Two of these guide a 10 mm thick plate up and down steel posts of 7.96 mm, 46 mm at 15 mm/s, and also stop it at the top; 400 are needed a year, for dry running in a laboratory machine. Each sits in a 10 mm reamed hole in the plate. From the plate's underside, at the top of the stroke, the fixed plate that it must stop against is 34 mm up, a pulley flange of 14.5 mm radius, centred 20.5 mm from the post, spans 23.5 to 32.5 mm, and a nut's flange comes within 7 mm of the post's axis from 10 to 14 mm; if the drive overruns, it presses each bush against the stop with up to 300 N.

Acetal slides dry on steel and softens the stop, and 400 a year suits turning from rod.

- **Bore:** 8.1 mm, 0.14 mm over the post before pressing in.
- **Seat:** 10.06 mm, a light press in the plate. Below the plate a 10.4 mm barb snaps out and keeps the bush from creeping upward.
- **Collar:** 12 mm across, it rests on the plate and carries the stop force. On the ring left outside the hole's chamfer that is 300 / 25 mm² = 12 MPa, which acetal bears.
- **Neck:** the bush rises to 34 mm, and its last 12 mm are reduced to 10.5 mm. The pulley's flange leaves 6.0 mm from the post's axis; at the collar's radius of 6 the two would all but touch, while the neck passes with 0.77 mm.

The model, in FreeCAD:

```python
"""Guide bush."""

import FreeCAD as App
import Part
from FreeCAD import Vector

BLOCK_Z = 266
BLOCK_H = 58
BLOCK_TOP = BLOCK_Z + BLOCK_H
SEAL_PLATE_T = 4
RETAINER_T = 5
PISTON_PLATE_T = 10
P_TRAVEL = 46
P_DRAWN = 33
RETAINER_Z = BLOCK_TOP + SEAL_PLATE_T + P_DRAWN
PISTON_PLATE_Z = RETAINER_Z + RETAINER_T
P_RISE = P_TRAVEL - P_DRAWN
BUSH_D = 10
HEAD_TOP_Z = 413
EDGE = 0.3
BUSH_L, BUSH_COLLAR_D, BUSH_BORE, BUSH_PRESS = HEAD_TOP_Z - PISTON_PLATE_Z - P_RISE, 12, 8.1, 0.06
BUSH_NECK_D, BUSH_NECK_L = 10.5, 12  # the neck rises past the flanges of the screw's pulley
BARB_D, BARB_L, BARB_LAND = 10.4, 2.5, 0.5

bore, seat, collar = BUSH_BORE / 2, (BUSH_D + BUSH_PRESS) / 2, BUSH_COLLAR_D / 2
neck, collar_top = BUSH_NECK_D / 2, BUSH_L - BUSH_NECK_L
points = [(bore, -BARB_L), (seat - EDGE, -BARB_L), (BARB_D / 2, -BARB_LAND), (BARB_D / 2, 0), (seat, 0),
          (seat, PISTON_PLATE_T), (collar, PISTON_PLATE_T), (collar, collar_top), (neck, collar_top), (neck, BUSH_L), (bore, BUSH_L)]
profile = Part.makePolygon([Vector(x, 0, z) for x, z in points + points[:1]])

result = Part.Face(profile).revolve(Vector(0, 0, 0), Vector(0, 0, 1), 360)
Part.show(result)
```
